Seven fans stand side by side in a server, and each must lift out by hand without tools. The fan is 40 x 40 x 56 mm, weighs 90 g, and has 3.5 mm holes 32 mm apart in both end faces. Heights run from the floor of a steel bracket, lengths from the fan's middle.
- The fan's centre is 20.2 mm up; the server's cover is 40.4 mm up.
- Bracket walls stand 31.2 mm to front and rear, 38.2 mm high, each with a notch 36 mm wide, open at the top, for the air. Between the third and fourth fans, which stand 109 mm apart, the rear wall is cut down as low as the notches, so the rear notches of these two have one side only. The tub of the air baffle stands in this cut, its sides 23 mm from the middle of either fan.
- The next fan is 46.5 mm away.

The part that carries the fan must stay put under the closed cover, in warm air, and resist flame. At seven per server that makes 700,000 a year.

I use a frame that snaps over the fan, moulded in flame-retardant PC-ABS; green marks it as something to lift. Outside it is 45.6 x 61.4 mm, which leaves 0.9 mm to the next frame and 0.5 mm to each bracket wall. Inside, at its tightest, it clears the fan by 0.15 mm at the sides and 0.1 mm at the ends.

Four conical pips enter the fan's upper holes by 0.5 mm. Slits 18 mm deep at the corners free the ends to spring outward. At the slit bottom the corners are 3.4 mm thick, so over the 14 mm from there to the pip this strains the plastic by about 1.3 % (1.5 x 0.5 x 3.4 / 14²); PC-ABS takes about 2 % in a snap. The mould parts level with the middle of the pips, so they leave it without springing.

Both ends are open for the air. A finger tab at each end drops into the bracket's notch with 0.2 mm at either side and so locates the frame. Beside the cut in the rear wall the rear tab has a stop on one side only; on the other the tub of the air baffle stands 0.2 mm from the frame and stops it. With the baffle out, the frame's corners meet the bracket walls once its rear end has swung about 1.5 mm toward the cut. The top stops 0.2 mm under the cover, which keeps it down.

CAD program (FreeCAD, mm):

```python
"""Fan holder. About the fan's middle, with z from the underside of the server."""

import math

import FreeCAD as App
import Part
from FreeCAD import Vector

HEIGHT = 43.2
SHEET = 1.0
THIN = 0.8
LID = HEIGHT - SHEET
DRAFT = 0.6
FAN_L = 56
HOLDER_LINE = 38


def inset(start, end, taper):
    """How far a drafted side leans in between two heights."""
    return abs(end - start) * math.tan(math.radians(taper))


def drafted_block(length, width, start, end, taper, x=0, y=0):
    """A block about (x, y), length by width at start, narrowing towards end."""
    wires = []
    for z, lean in ((start, 0), (end, inset(start, end, taper))):
        a, b = length / 2 - lean, width / 2 - lean
        wires.append(Part.makePolygon([
            Vector(x + a, y + b, z),
            Vector(x - a, y + b, z),
            Vector(x - a, y - b, z),
            Vector(x + a, y - b, z),
            Vector(x + a, y + b, z),
        ]))
    return Part.makeLoft(wires, True, True)


def holder_slits():
    """They let the holder's ends spring over the fan."""
    top = LID - 0.2
    return Part.makeCompound([
        drafted_block(4.8, 2.9, top, 24, 3, x, y)
        for x in (-21.5, 21.5)
        for y in (-26.6, 26.6)
    ])


def outline(z, lean):
    """The holder's rounded outline at z, with its sides moved in by lean."""
    x, y = 45.6 / 2 - 1.5, (FAN_L + 5.4) / 2 - 1.5
    arcs = [
        Part.makeCircle(1.5 - lean, Vector(cx, cy, z), Vector(0, 0, 1), angle, angle + 90)
        for cx, cy, angle in ((x, y, 0), (-x, y, 90), (-x, -y, 180), (x, -y, 270))
    ]
    edges = []
    for arc, following in zip(arcs, arcs[1:] + arcs[:1]):
        edges.append(arc)
        edges.append(Part.makeLine(
            arc.valueAt(arc.LastParameter),
            following.valueAt(following.FirstParameter),
        ))
    return Part.Wire(edges)


line, foot, half = HOLDER_LINE, SHEET + THIN, FAN_L / 2
top = LID - 0.2

lower, upper = [
    Part.makeLoft([outline(line, 0), outline(end, inset(line, end, DRAFT))], True, True)
    for end in (foot, top)
]
holder = lower.fuse(upper)

for end in (foot, top):
    widening = abs(end - line) / 48
    holder = holder.cut(
        drafted_block(40.3 + widening, FAN_L + 0.2 + widening, end, line, DRAFT)
    )

window = Part.Face(Part.makePolygon([
    Vector(x, -35, z)
    for x, z in [
        (-18, 0), (18, 0), (17.6, 30), (11, 36.5), (-11, 36.5), (-17.6, 30), (-18, 0),
    ]
])).extrude(Vector(0, 70, 0))
holder = holder.cut(window).cut(holder_slits())

tab = Part.Face(Part.makePolygon([
    Vector(x, y, line)
    for x, y in [
        (-17.8, 30), (17.8, 30), (17.8, 33), (14, 34.5), (13, 40.5),
        (0, 37.5), (-13, 40.5), (-14, 34.5), (-17.8, 33), (-17.8, 30),
    ]
])).extrude(Vector(0, 0, 2.4))
tips = [e for e in tab.Edges if all(abs(v.Y - 40.5) < 1e-6 for v in e.Vertexes)]
tab = tab.makeFillet(1.5, tips)
notch = [e for e in tab.Edges if all(abs(v.X) < 1e-6 for v in e.Vertexes)]
tab = tab.makeFillet(20, notch)

# pips in the fan's holes
pips = Part.makeCompound([
    Part.makeCone(3.9 / 2, 3.9 / 2 - 0.8, 0.8, Vector(x, half + 0.3, line), Vector(0, -1, 0))
    for x in (-16, 16)
])

for part in (tab, pips):
    holder = holder.fuse(part).fuse(part.mirror(Vector(0, 0, 0), Vector(0, 1, 0)))

result = holder.removeSplitter()
Part.show(result)
```
